On the side away from the motor, a fork arm of a small robot turns about a fixed M3 screw, and this piece is the journal between them. The screw, with a 5.6 mm head, clamps it against a flat boss on the servo or its bracket. From that boss, a nylon washer with a 6.5 mm bore begins at 0.2 mm and runs 3.6 mm outward, into the arm, whose outer face lies at 4.2 mm; the arm's eye is 8.6 mm wide there. It carries up to 25 N across the axis, swings to and fro at up to 59 rpm and gets no grease. With fourteen in a robot, 42,000 are needed a year.

The screw must be tight while the fork stays free, so the bush takes the clamping force itself. Its barrel is 4.4 mm long and the fork's outer face lies at 4.2 mm. That leaves 0.2 mm under the flange, so long as the screw isn't overdriven. A tightening torque of 0.2 N m pulls with about 200 / (0.2 x 3) = 330 N. On the barrel's bevelled end, 16.6 mm² in area, that is 20 MPa, and the barrel shortens by only some 0.02 mm. At 1 N m it would be 100 MPa, and acetal yields at about 65 MPa: the barrel would be crushed and the flange could clamp the arm. The driver is therefore set 0.2 N m above the torque that the screw needs to run in.

Acetal runs dry against nylon and moulds accurately in such a small piece. The barrel is 6.3 mm across under the flange and tapers to 6.2 mm at the bevel, 0.2 to 0.3 mm less than the washer's bore. Pressure is low: 25 N / (6.3 x 3.6 mm) = 1.1 MPa.

The 10.5 mm flange overlaps the 8.6 mm eye by about 1 mm all round and keeps the arm from walking off. It is 1 mm thick and wider than the screw's head. A small bevel at the barrel's end helps it into the washer. The mould parts under the flange, so no seam runs along the bearing surface.

The part in FreeCAD (millimetres):

```python
"""Pivot bush."""

import FreeCAD as App
import Part
from FreeCAD import Vector

M3_HOLE = 3.2
PIVOT_BORE = 6.5
PIVOT_PLAY = 0.2
BUSH_L = 4.4
BUSH_FLANGE_D = 10.5
BUSH_FLANGE_T = 1

barrel, bore = (PIVOT_BORE - PIVOT_PLAY) / 2, M3_HOLE / 2

lead_in = Part.makeCone(barrel - 0.35, barrel - 0.05, 0.3)
body = Part.makeCone(barrel - 0.05, barrel, BUSH_L - 0.3, Vector(0, 0, 0.3))
flange = Part.makeCylinder(BUSH_FLANGE_D / 2, BUSH_FLANGE_T, Vector(0, 0, BUSH_L))
hole = Part.makeCone(bore, bore + 0.06, BUSH_L + BUSH_FLANGE_T)

bush = lead_in.multiFuse([body, flange]).cut(hole).removeSplitter()

result = bush
Part.show(result)
```
